On a servo motor's top, a round signal connector needs a raised, sealed seat with room for its lead beneath. Datum: the seat's centre; x across the motor, z up; the motor's flat top is at z −1.2.

- Motor: four M3 × 20 screws at ±18, ±18, with 0.5 mm washers and at least 3 mm of thread in the motor. A 1.5 mm gasket, 44.6 mm square, is squeezed to 1.2 mm.
- The flat top ends at x 22.5, in a rounded edge. An earth washer begins at x −24.
- Connector: upright at the centre; M16 thread with a flat 7.25 mm from its axis, reaching 6.5 mm below its flange; flange 26 mm with an 18 × 1.5 mm O-ring; 3 mm nut, 23 mm over its corners, fitted from below.
- Lead: 4 mm, turns down into a hole 4 mm behind the centre.
- The connector must not turn when its cable is screwed on.
- IP65, 110 °C; 10,000 a year.

The connector needs a flat deck, a keyed hole and a hollow below, so this is an open-bottomed box, injection moulded in PA6-GF30 V0.

The deck is 2.2 mm thick. The 6.5 mm thread passes it and the 3 mm nut, with 1.3 mm to spare. The hole is 16.3 mm with a flat at 7.4 mm, which keeps the connector from turning; the mould's core forms it, so nothing is drilled. The deck stays plain under the flange for the O-ring.

The box is 14.7 mm high. That leaves 3.6 mm of each screw in the motor, and the lead has room to bend. Solid corner columns carry the screws' force down.

The foot is 47 mm square. Its 1 mm rim reaches down 1.2 mm and limits the gasket's squeeze to 20%. On the +x side the rim hangs over the rounded edge, so the other three sides set the gap; the gasket itself still lies on the flat.

CAD program (FreeCAD, mm):

```python
"""Encoder box."""

import math
import FreeCAD as App
import Part
from FreeCAD import Vector

MOULD_DRAFT = 1
BOX_W, BOX_FOOT_W, BOX_FOOT_H, BOX_H, BOX_SCREWS = 45, 47, 4.8, 14.7, 36
BOX_CHAMFER, FOOT_MARK_W, FOOT_MARK_Z = 0.6, 1.2, 1
BOX_WALL, COLUMN_D = 2.2, 7.4
GASKET_GAP = 1.2
STOP_W = 1
PANEL_THREAD = 16
PANEL_FLAT = 7.25
PANEL_PLAY = 0.15
CLEAR = {3: 3.4, 4: 4.5}


def lean(depth, angle):
    return depth * math.tan(math.radians(angle))


def mirrored(x, y):
    return [(x, y), (-x, y), (-x, -y), (x, -y)]


BOX_CORNERS = mirrored(BOX_SCREWS / 2, BOX_SCREWS / 2)


def square(width, radius, x, y, z):
    """A square wire centred on x, y, with round corners if radius is not 0."""
    c = width / 2 - radius
    corners = [Vector(x + dx, y + dy, z) for dx, dy in mirrored(c, c)]
    if radius == 0:
        return Part.makePolygon(corners + corners[:1])
    arcs = [Part.makeCircle(radius, p, Vector(0, 0, 1), 90 * i, 90 * i + 90) for i, p in enumerate(corners)]
    edges = []
    for i, arc in enumerate(arcs):
        edges += [Part.makeLine(arcs[i - 1].Vertexes[-1].Point, arc.Vertexes[0].Point), arc]
    return Part.Wire(edges)


def drafted(width, radius, height, draft, x=0, y=0, z=0):
    """A square block that narrows by the draft angle away from z."""
    inset = lean(abs(height), draft)
    end_radius = radius - inset if radius else 0
    start = square(width, radius, x, y, z)
    end = square(width - 2 * inset, end_radius, x, y, z + height)
    return Part.makeLoft([start, end], True, True)


def edges_at(shape, z):
    return [e for e in shape.Edges if abs(e.CenterOfMass.z - z) < 1e-4]


def box_columns():
    """The four corners that a box's screws pass through."""
    return [
        drafted(2 * COLUMN_D, COLUMN_D / 2, BOX_H, -MOULD_DRAFT, x, y)
        for x, y in mirrored((BOX_SCREWS + COLUMN_D) / 2, (BOX_SCREWS + COLUMN_D) / 2)
    ]


def box_shell():
    room_h = BOX_H - BOX_WALL
    room = drafted(BOX_W - 2 * BOX_WALL, 0, room_h, MOULD_DRAFT).cut(box_columns())
    room = room.makeFillet(0.8, edges_at(room, room_h))

    blocks = []
    for width, height in ((BOX_FOOT_W, BOX_FOOT_H), (BOX_W, BOX_H)):
        block = drafted(width, (width - BOX_SCREWS) / 2, height, MOULD_DRAFT)
        blocks.append(block.makeChamfer(BOX_CHAMFER, edges_at(block, height)))

    # a nick in the middle of the foot, front and back
    nicks = [
        drafted(FOOT_MARK_W, 0, BOX_FOOT_H, -MOULD_DRAFT, 0, y, FOOT_MARK_Z)
        for y in (BOX_FOOT_W / 2, -BOX_FOOT_W / 2)
    ]

    # the rim seats on the housing, round the gasket
    inner_w = BOX_FOOT_W - 2 * STOP_W
    rim = drafted(BOX_FOOT_W, (BOX_FOOT_W - BOX_SCREWS) / 2, -GASKET_GAP, MOULD_DRAFT)
    rim = rim.cut(drafted(inner_w, (inner_w - BOX_SCREWS) / 2, -GASKET_GAP, -MOULD_DRAFT))

    shell = blocks[0].fuse(blocks[1]).removeSplitter()
    shell = shell.fuse(rim).removeSplitter()
    shell = shell.cut(nicks).cut(room)
    screws = [
        Part.makeCone(CLEAR[3] / 2 - 0.1, CLEAR[3] / 2 - 0.1 + lean(BOX_H, 0.7), BOX_H, Vector(x, y, 0))
        for x, y in BOX_CORNERS
    ]
    return shell.cut(screws)


shell = box_shell()

# the flat keeps the receptacle from turning
hole = Part.makeCylinder(PANEL_THREAD / 2 + PANEL_PLAY, BOX_H)
flat = Part.makeBox(PANEL_THREAD, PANEL_THREAD, BOX_H, Vector(PANEL_FLAT + PANEL_PLAY, -PANEL_THREAD / 2, 0))
box = shell.cut(hole.cut(flat)).removeSplitter()

result = box
Part.show(result)
```
